A robot's forearm leaves its elbow joint at a right angle, and this hollow part links the two; 25 are needed a year, for indoor use with splashes. The joint ends in a 97.97 mm spigot and the forearm in an 81.97 mm one, both 12 mm long with eight radial M4 threads at mid-length (every 45°, first at 22.5°) and two 5 mm dowels 4 mm from the shoulder, at 90° and 225° (anticlockwise, looking into the part's mouth, from the side of its other mouth). From the centre of the joint's shoulder, the forearm's axis lies 71 mm along the joint's axis and its shoulder 70 mm out to the side; the part carries 212 N m, passes leads through a curve without sharp corners, and takes protective bands 14 mm wide over both rows of screws.

A curved hollow body with two sizes of mouth suits a sand casting in A356: the core forms the bend, and 25 a year don't justify a die. Round sections fan about the inner corner and shrink from 114 to 98 mm outside, so the leads meet no step at the turn.

In the middle the wall is 5 mm on the outside of the turn and 6.5 mm at its sides, and it thickens to 10 mm toward both sockets. Reckoned as 5 mm all round, where the bend is about 100 mm across, 212 N m gives 212,000 / 33,800 = 6.3 MPa. On the inside of the turn the sections crowd together, and a core centred in them would leave only about 3 mm of metal: 2 mm too little, at a spot that this sum for a straight tube doesn't cover. So the core stands back there by 3 mm, which leaves at least 5 mm of metal.

Both rings are machined after casting, with sockets of 98 and 82 mm in necks of 110 and 94 mm. Each neck has eight countersunk holes, so no screw head stands up under its band, and two slots for the dowels. The outside is painted.

The model, in build123d:

```python
"""Elbow bend. The origin is on the joint's axis, 6 mm inside the joint's shoulder; +z points to the joint and +x to the forearm."""

import math
from types import SimpleNamespace
from build123d import *

FOREARM_OFFSET = 7  # the forearm's tube from the base axis
LEAD = 0.5
CLEAR = {2: 2.4, 2.5: 2.9, 3: 3.4, 4: 4.5, 5: 5.5, 6: 6.6, 8: 8.5}
FLAT_HEAD = 2.24  # ISO 10642, times the thread


def columns(**table):
    """One set of named sizes for each column of a table."""
    return [SimpleNamespace(**dict(zip(table, column))) for column in zip(*table.values())]


LARGE_RING, FOREARM_RING, SMALL_RING = RINGS = columns(
    band=(14, 14, 8),
    band_d=(116, 100, 77),
    neck=(110, 94, 72),  # under the band
    socket=(98, 82, 62),
    lip=(6, 6, 5.5),  # the neck's end face
    spigot=(12, 12, 8.5),
    room=(94, 78, 59),  # the cored passage behind the socket
    screw=(4, 4, 3),
    screw_length=(12, 12, 10),
    screws=(8, 8, 8),
    screw_z=(0, 0, 0.8),
    pin=(5, 5, 3),  # twice as long as thick, and half of it in the spigot
    pin_z=(2, 2, 2.5),
)
PIN_ANGLES, PIN_PLAY = (90, 225), 0.02  # uneven, so that a link fits one way only
SINK = 0.2  # the radial screws' heads lie this far under the neck's surface
LARGE, SMALL = columns(
    name=("Large", "Small"),
    ring=(LARGE_RING, SMALL_RING),
    # housing
    d=(116, 77),
    end=(7.5, 4.5),
    port_d=(113, 75),
    blend=(12, 8),
    rim=(34.5, 26),  # the slanted rim, above the port's axis
    rim_slope=(24, 16),
    rim_wall=(4, 3.5),
    deck=(72, 59),  # the face that carries the bearing plate
    # cap: its crown above the port's axis, and how full its shoulder is (2 would be an ellipse)
    crown=(72.5, 64),
    fullness=(3.4, 5.2),
    cap_wall=(2.5, 2),
    # lip ring between housing and output flange
    seal_d=(112, 73), seal_z=(7.5, 6), collar=(104, 66), collar_top=(11, 9),
    # strain-wave gear with crossed-roller bearing, and its two bolt circles
    gear=("SHG-25-100-2SO", "SHF-14-100-2SO"), gear_d=(110, 70), gear_face=(12, 10), gear_foot=(16, 12.5), gear_back=(40, 28), gear_seat=(44, 31.5),
    spline_d=(85, 50), spline_top=(25, 20), teeth_d=(63.5, 35.6), race_d=(89, 54),
    gear_screw=(4, 3), gear_screw_length=(40, 30), gear_circle=(102, 64), gear_screws=(12, 8),
    flange_circle=(77, 44), flange_screw_length=(16, 12), flange_screws=(16, 8), flange_web=(8, 6),
    wave_bore=(28, 17), wave_top=(28, 22),
    # lip ring on the rotor shaft, in the plate that shuts the gear's grease in
    shaft_seal_bore=(32, 20), shaft_seal_d=(42, 26),
    # frameless motor
    stator_d=(94, 50), stator_bore=(59, 30), stack=((51, 65), (39, 52)), winding_d=(90, 47), rotor_bore=(40, 20),
    # rotor bearings, hollow shaft and cable tube
    bearing=("6805", "6802"), bearing_bore=(25, 15), bearing_d=(37, 24), bearing_width=(7, 5), inner_ring=(28.8, 17.9),
    shaft_bore=(22, 12), tube_stock=(21, 11), tube_d=(20, 10), tube_bore=(17, 8), dish=(3, 1.5),
    # the cable tube's own bearing, in the top of the brake hub
    tube_bearing=("6704", "6700"), tube_bearing_d=(27, 15), tube_inner_ring=(22, 11.4),
    # bearing plate, and its window for the motor's wires and their plug
    plate=(5, 5), plate_d=(106, 67), plate_screw=(3, 2.5), plate_screw_length=(10, 10), plate_circle=(100, 59),
    lead_radius=(38, 19), window=((26, 11), (12, 7)),
    # brake and encoders
    star_d=(50, 29), star=(2.5, 2), star_bore=(30, 18), star_hub=(38, 22), star_arm=(6, 4.5), encoder_d=(39, 26),
    solenoid=((22, 12, 12), (15, 10, 10)), unit_screw=(2.5, 2),
    pin_force=((0.3, 0.6), (0.15, 0.3)),  # newtons on the solenoid's pin, engaged and pulled back
    # The star is gripped between two bronze washers by a disc spring: (sheet, free height, fitted height, newtons).
    # At a friction of 0.15 it slips at 2.1 and 0.33 N m, which is 212 and 33 at the joint: over the peak torque, and under the gears' momentary 369 and 54.
    brake_spring=((0.7, 1.5, 1, 410), (0.35, 0.8, 0.5, 110)),
    # retaining rings on the brake hub (DIN 471) and in the bearing plate: thickness, and depth of the groove
    clip=(1.5, 1.2), clip_groove=(0.7, 0.5),
    # drive board on three posts
    post_radius=(44, 26.5), post=(27, 23), post_stud=(5, 4), cap_post=(18, 15), post_flats=(5.5, 5), board_d=(98, 61), board_hole=(20, 12),
    # sockets on the board: (kind, ways, angle, radius); port and centre stand between their two power contacts
    sockets=(dict(port=("ZH", 3, 34, 33), centre=("ZH", 3, 125, 20), motor=("VH", 6, 270, 32), brake=("PH", 2, 90, 39), encoder=("PH", 6, 180, 39)),
             dict(port=("ZH", 3, 40, 20), centre=("ZH", 3, 130, 14), motor=("XH", 3, 300, 17), brake=("PH", 2, 88, 22.5), encoder=("PH", 6, 188, 22))),
    wire=(2.4, 1.8), motor_wire=(1.5, 1.2),
    # N m at the joint. Large: the motor's 1.6 and 1.9, times 101 and 0.78; its gear bears 140 and 204. Small: the gear's own limits.
    rated=(125, 11), peak=(150, 28),
)
BASE_HOUSING = SimpleNamespace(size=LARGE, height=78, port=72)
BEND_DROP = BASE_HOUSING.port - FOREARM_OFFSET
BEND_PORT, BEND_D, BEND_WALL = 64, (114, 98), 5
TURN_CUT = 3  # the core stands back this far on the inside of the turn, where the sections crowd together
DOWN = (Align.CENTER, Align.CENTER, Align.MAX)


def sin(degrees):
    return math.sin(math.radians(degrees))


def cos(degrees):
    return math.cos(math.radians(degrees))


def section(*corners):
    """Half the section of a round piece, from corners (diameter, z). A third number chamfers the corner, or rounds it if negative."""
    with BuildSketch(Plane.XZ) as half:
        Polygon(*[(d / 2, z) for d, z, *_ in corners], align=None)
        for d, z, size in (c for c in corners if len(c) == 3):
            corner = half.vertices().sort_by_distance((d / 2, z, 0))[0]
            if size > 0:
                chamfer(corner, size)
            else:
                fillet(corner, -size)
    return half.sketch


def drill(places, d, depth):
    """Holes that go in against each place's z."""
    with Locations(*places):
        Cylinder(d / 2, depth, align=DOWN, mode=Mode.SUBTRACT)


def radial(angle, radius, z):
    """A place on a round wall, with its z pointing outward."""
    return Rot(0, 0, angle) * Pos(radius, 0, z) * Rot(0, 90, 0)


def ring_seats(ring, d):
    """The places of a ring's radial screws, on the diameter d."""
    return [radial((k + 0.5) * 360 / ring.screws, d / 2, ring.screw_z) for k in range(ring.screws)]


def pin_slots(ring):
    """The middle of each slot's mouth, on the neck's end face; x points outward."""
    return [Rot(0, 0, angle) * Pos((ring.socket + ring.neck) / 4, 0, ring.lip) for angle in PIN_ANGLES]


def slot_depth(ring):
    return ring.lip - ring.pin_z + ring.pin / 2 + 0.2


def neck_holes(ring, at=Location()):
    hole, mouth = CLEAR[ring.screw], FLAT_HEAD * ring.screw + 4 * SINK
    places = [at * seat for seat in ring_seats(ring, ring.neck + 2 * SINK)]
    drill(places, hole, (ring.neck - ring.socket) / 2 + 1)
    with Locations(*places):
        Cone(hole / 4, mouth / 2, mouth / 2 - hole / 4, align=DOWN, mode=Mode.SUBTRACT)
    with Locations(*[at * mouth for mouth in pin_slots(ring)]):
        Box((ring.neck - ring.socket) / 2 + 2, ring.pin + PIN_PLAY, slot_depth(ring), align=DOWN, mode=Mode.SUBTRACT)


def socket_floor(ring):
    return ring.lip - ring.spigot - 1


def neck(ring):
    """The section of a socket's neck, from the shoulder under the band to its end face."""
    return section((0, -ring.band / 2), (ring.neck, -ring.band / 2), (ring.neck, ring.lip, LEAD), (0, ring.lip))


def socket(ring):
    """The section of a socket's bore, with its lead-in."""
    return section((0, socket_floor(ring)), (ring.socket, socket_floor(ring)), (ring.socket, ring.lip - LEAD), (ring.socket + 2 * LEAD, ring.lip), (0, ring.lip))


def side_port(height, reach):
    """The ring of a port that points along +x."""
    return Plane((reach, 0, height), x_dir=(0, 0, 1), z_dir=(1, 0, 0)).location


BEND_RING = side_port(-BEND_DROP, BEND_PORT)


def bend_sections(diameters, cut=0):
    """Round sections fanned about the elbow's inner corner, from the shoulder under the joint's band to that under the forearm's.
    Those of the core are smaller by the cut, and move away from that corner by half of it, so that the outer wall stays as it is."""
    x, z = BEND_PORT - FOREARM_RING.band / 2, -LARGE_RING.band / 2
    discs = []
    for k, d in enumerate(diameters):
        angle = 90 * k / (len(diameters) - 1)
        back = cut / 4 * min(k, len(diameters) - 1 - k, 2)  # fades out toward both sockets
        centre = (x - (x + back) * cos(angle), 0, z - (BEND_DROP + z + back) * sin(angle))
        discs.append(Face(Wire.make_circle(d / 2, Plane(centre, x_dir=(cos(angle), 0, sin(angle)), z_dir=(sin(angle), 0, -cos(angle))))))
    return discs


def bend_outside():
    return [BEND_D[0] + (BEND_D[1] - BEND_D[0]) * (1 - cos(22.5 * k)) / 2 for k in range(9)]


def bend_inside():
    """The wall thickens toward both sockets, and on the inside of the turn."""
    inside = [d - 2 * BEND_WALL - TURN_CUT for d in bend_outside()]
    return [LARGE_RING.room, (LARGE_RING.room + inside[2]) / 2, *inside[2:-2], (FOREARM_RING.room + inside[-3]) / 2, FOREARM_RING.room]


ends = ((LARGE_RING, Location()), (FOREARM_RING, BEND_RING))
with BuildPart() as part:
    loft(bend_sections(bend_outside()))
    loft(bend_sections(bend_inside(), TURN_CUT), mode=Mode.SUBTRACT)
    for ring, at in ends:
        axis = Axis(Plane(at).origin, Plane(at).z_dir)
        revolve(at * neck(ring), axis)
        revolve(at * socket(ring), axis, mode=Mode.SUBTRACT)
        neck_holes(ring, at)

result = part.part
```
